Between the gear case and the handle of an electric screwdriver we need a part that also mounts the motor. Zero is the case's top face, up is positive.

Case: 44 outside, 37 bore, three countersunk M3 holes 120° apart at -20. The gearbox inside ends at -24.3 and must not be touched. The case is screwed tight first, so its holes may face any way.

Motor: 28 across, 140 long, front face at -16, pilot 12 across and 2 high, three M3 threads on a 21 circle. A 1.5 mm sensor cable must climb past it from below.

Handle: its lower face is at 41, with an M36x1.5 thread 14 deep.

Loads are 0.5 N m of motor reaction and a hand's 150 N sideways, 155 mm above the handle's lower face. Allow for tightening with a pin spanner. 800 a year.

Screwing this part into the case would wind up the sensor cable. I use a plain 36.96 spigot: pushed in, it turns only until its three M3 threads meet the case's holes.

The spigot ends in an 8 mm floor, from -24 to -16. That stands 0.3 clear of the gearbox, carries the motor on its upper face, and is thick enough for the radial threads. Three countersunk screws from below hold the motor, and a 4 mm hole passes the cable.

Above the floor the bore is 31.6, leaving 1.8 mm beside the motor for the cable. At the thread relief only 1.2 mm of wall remains, 34 outside. The hand's pull gives 150 x 0.155 = 23 N m there, or 24 MPa, which 7075-T6 bears easily.

It is turned, with a 44 mm collar flush with the case and eight shallow spanner holes. The top end is 12 long, 9 of it threaded.

CAD program (build123d, mm):

```python
"""Coupling. The case's top face, zero in the brief, lies at z = 148 here; up is positive in both."""

import math
from dataclasses import dataclass
from build123d import *

PLAY = 0.04
LEAD_IN, EDGE, GAP = 0.5, 0.3, 0.5
PITCH = {2: 0.4, 2.5: 0.45, 3: 0.5, 4: 0.7, 5: 0.8, 6: 1, 8: 1.25, 16: 1.5}
CLEAR = {2: 2.4, 2.5: 2.9, 3: 3.4, 4: 4.5, 5: 5.5, 6: 6.6, 8: 9}
SINK, SUNK = 2.24, 0.3  # ISO 10642: head over thread; how far it lies under the face
POINT = 0.3  # a 118 degree point's length over the drill's diameter
LEAD_HOLE = 4
SLEEVE_M = 36
SLEEVE_L = 12
RELIEF = 3
CASE_D = 44
CASE_TOP = 148
COUPLING_D, COUPLING_STEP, COUPLING_TOP = 42, 172, 189
CASE_BORE = 37
MOTOR_BORE = 31.6
WIRE_R = 15.5
FLOOR_Z, FLOOR_T = CASE_TOP - 24, 8  # the coupling's spigot ends in the motor's floor
SERVO_Z = FLOOR_Z + FLOOR_T
SERVO_PCD = 21
SERVO_PILOT = 12


def half_section(points, plane=Plane.XZ):
    """Half the section of a round piece, from corners (diameter, z); a third size is a chamfer, or a radius if negative."""
    with BuildSketch(plane) as section:
        with BuildLine():
            Polyline([(p[0] / 2, p[1]) for p in points], close=True)
        make_face()
        for d, z, size in (p for p in points if len(p) == 3):
            corner = section.vertices().sort_by_distance((d / 2, z, 0))[0]
            if size > 0:
                chamfer(corner, size)
            else:
                fillet(corner, -size)
    return section.sketch


def ring_section(bore, d, z0, z1):
    return half_section([(bore, z0), (d, z0), (d, z1), (bore, z1)])


def around(r, angle, z=0):
    return (r * math.cos(math.radians(angle)), r * math.sin(math.radians(angle)), z)


def facing(at, out):
    return Plane(at, z_dir=out).location


def bolt_circle(pcd, count, z, start=0, up=1):
    return [facing(around(pcd / 2, start + 360 * k / count, z), (0, 0, up)) for k in range(count)]


def radial_row(d, count, z, start=None):
    angles = [(180 / count if start is None else start) + 360 * k / count for k in range(count)]
    return [facing(around(d / 2, a, z), around(1, a)) for a in angles]


@dataclass
class Holes:
    """Like holes. Each place lies in a mouth, with its z out of the metal."""

    name: str
    places: list
    d: float
    depth: float
    thread: float = 0  # tapped so deep
    sink: float = 0  # countersunk to this diameter
    counter: tuple = ()  # counterbore: diameter, depth
    ream: float = 0  # reamed so deep
    fine: float = 0  # the pitch, where it isn't the usual one

    @property
    def pitch(self):
        return self.fine or PITCH[self.d]

    @property
    def drill(self):
        if self.ream:
            return round(self.d - (0.2 if self.d < 13 else 0.5), 1)
        return round(self.d - (self.pitch if self.thread else 0), 2)

    def cutter(self):
        with BuildPart() as tool:
            revolve(half_section([(0, 0), (self.drill, 0), (self.drill, -self.depth), (0, -self.depth - POINT * self.drill)]), Axis.Z)
            if self.thread or self.ream:
                revolve(ring_section(0, self.d, -(self.thread or self.ream), 0), Axis.Z)
            if self.sink:
                revolve(half_section([(0, 0), (self.sink, 0), (0, -self.sink / 2)]), Axis.Z)
            if self.counter:
                revolve(ring_section(0, self.counter[0], -self.counter[1], 0), Axis.Z)
        return tool.part


def tapped(name, places, m, deep, fine=0):
    return Holes(name, places, m, deep + 3 * (fine or PITCH[m]), thread=deep, fine=fine)


def countersunk(name, places, m, wall):
    return Holes(name, places, CLEAR[m], wall + GAP, sink=SINK * m + 2 * SUNK)


def drill(*patterns):
    """Takes the holes out of the piece being built."""
    for holes in patterns:
        cutter = holes.cutter()
        with Locations(*holes.places):
            add(cutter, mode=Mode.SUBTRACT)


def male_end(z, way):
    """A sleeve's threaded spigot, from its shoulder at z outward."""
    root = SLEEVE_M - 2
    return [(root, z), (root, z + way * RELIEF), (SLEEVE_M, z + way * RELIEF), (SLEEVE_M, z + way * SLEEVE_L, 1)]


def case_screws(d):
    """The coupling is pushed in at whatever angle the tightened case stands"""
    return radial_row(d, 3, FLOOR_Z + FLOOR_T / 2, 30)


def coupling_holes():
    return [
        Holes("spanner holes", radial_row(CASE_D, 8, COUPLING_STEP - 7, 37), 4, 2),
        countersunk("motor screws", bolt_circle(SERVO_PCD, 3, FLOOR_Z, 60, up=-1), 3, FLOOR_T),
        Holes("transducer leads", bolt_circle(2 * WIRE_R, 1, FLOOR_Z, up=-1), LEAD_HOLE, FLOOR_T + GAP, sink=LEAD_HOLE + 2 * EDGE),
        tapped("case threads", case_screws(CASE_BORE - PLAY), 3, 7.6),
    ]


top = COUPLING_TOP + SLEEVE_L
with BuildPart() as piece:
    revolve(half_section([
        (SERVO_PILOT, FLOOR_Z), (CASE_BORE - PLAY, FLOOR_Z, LEAD_IN), (CASE_BORE - PLAY, CASE_TOP), (CASE_D, CASE_TOP, LEAD_IN),
        (CASE_D, COUPLING_STEP), (COUPLING_D, COUPLING_STEP + 2),
        (COUPLING_D, COUPLING_TOP, LEAD_IN), *male_end(COUPLING_TOP, 1), (MOTOR_BORE, top), (MOTOR_BORE, SERVO_Z), (SERVO_PILOT, SERVO_Z)]), Axis.Z)
    drill(*coupling_holes())

result = piece.part
```
